- 800 a year, two in each antenna mount.
- The piece sits on a fixed upright M4 bolt and is the shaft on which a plastic bush turns and slides.
- Bush: 4 mm long, bore 5.9 mm once pressed into its deck.
- The user lifts the deck by 6 mm to reset the heading. The bush must stay on the piece, and a washer on the piece's upper end then stops the deck.
- At the upper position, the bush starts 0.5 mm above the piece's lower end. At the lower position it starts level with it. One length must serve both.
- A nut clamps the piece end to end with about 1 kN, between steel and brass faces.
- Side load through the bush: up to 70 N.
- Dry outdoor use, slow turning.

Length comes first: 0.5 mm of gap, 4 mm of bush and 6 mm of lift make 10.5 mm.

The outside is 5.8 mm, which leaves about 0.1 mm of play in the bush. The bore is 4.1 mm, so the piece slides on the bolt and the nut's force goes through it instead of stopping at a thread.

That leaves a wall of 0.85 mm. Each end tapers by 0.1 mm over 0.5 mm to lead the bush on, so the end face is 5.6 mm across with an area of 11.4 mm². Under 1 kN it sees 88 MPa, about a third of the yield of 6061-T6.

A plain sleeve turned from aluminium bar needs no second operation, and gives the bush a smooth metal surface.

The model, in FreeCAD:

```python
"""Journal spacer."""

import FreeCAD as App
import Part
from FreeCAD import Vector

BOLT_D = 4
STACK_BORE = BOLT_D + 0.1  # the piece slides on the bolt, so that the nut clamps it
BUSH_BORE = 6
BUSH_PRESS, JOURNAL_PLAY = 0.1, 0.1  # the bore closes by most of the interference, and the play is what is left after that
JOURNAL_D, JOURNAL_L, JOURNAL_LEAD = BUSH_BORE - BUSH_PRESS - JOURNAL_PLAY, 10.5, (0.1, 0.5)  # lead-in: deep, long

radius, (deep, long) = JOURNAL_D / 2, JOURNAL_LEAD
bore = STACK_BORE / 2
profile = Part.makePolygon([
    Vector(bore, 0, 0),
    Vector(radius - deep, 0, 0),
    Vector(radius, 0, long),
    Vector(radius, 0, JOURNAL_L - long),
    Vector(radius - deep, 0, JOURNAL_L),
    Vector(bore, 0, JOURNAL_L),
    Vector(bore, 0, 0),
])
spacer = Part.Face(profile).revolve(Vector(0, 0, 0), Vector(0, 0, 1), 360)

result = spacer
Part.show(result)
```
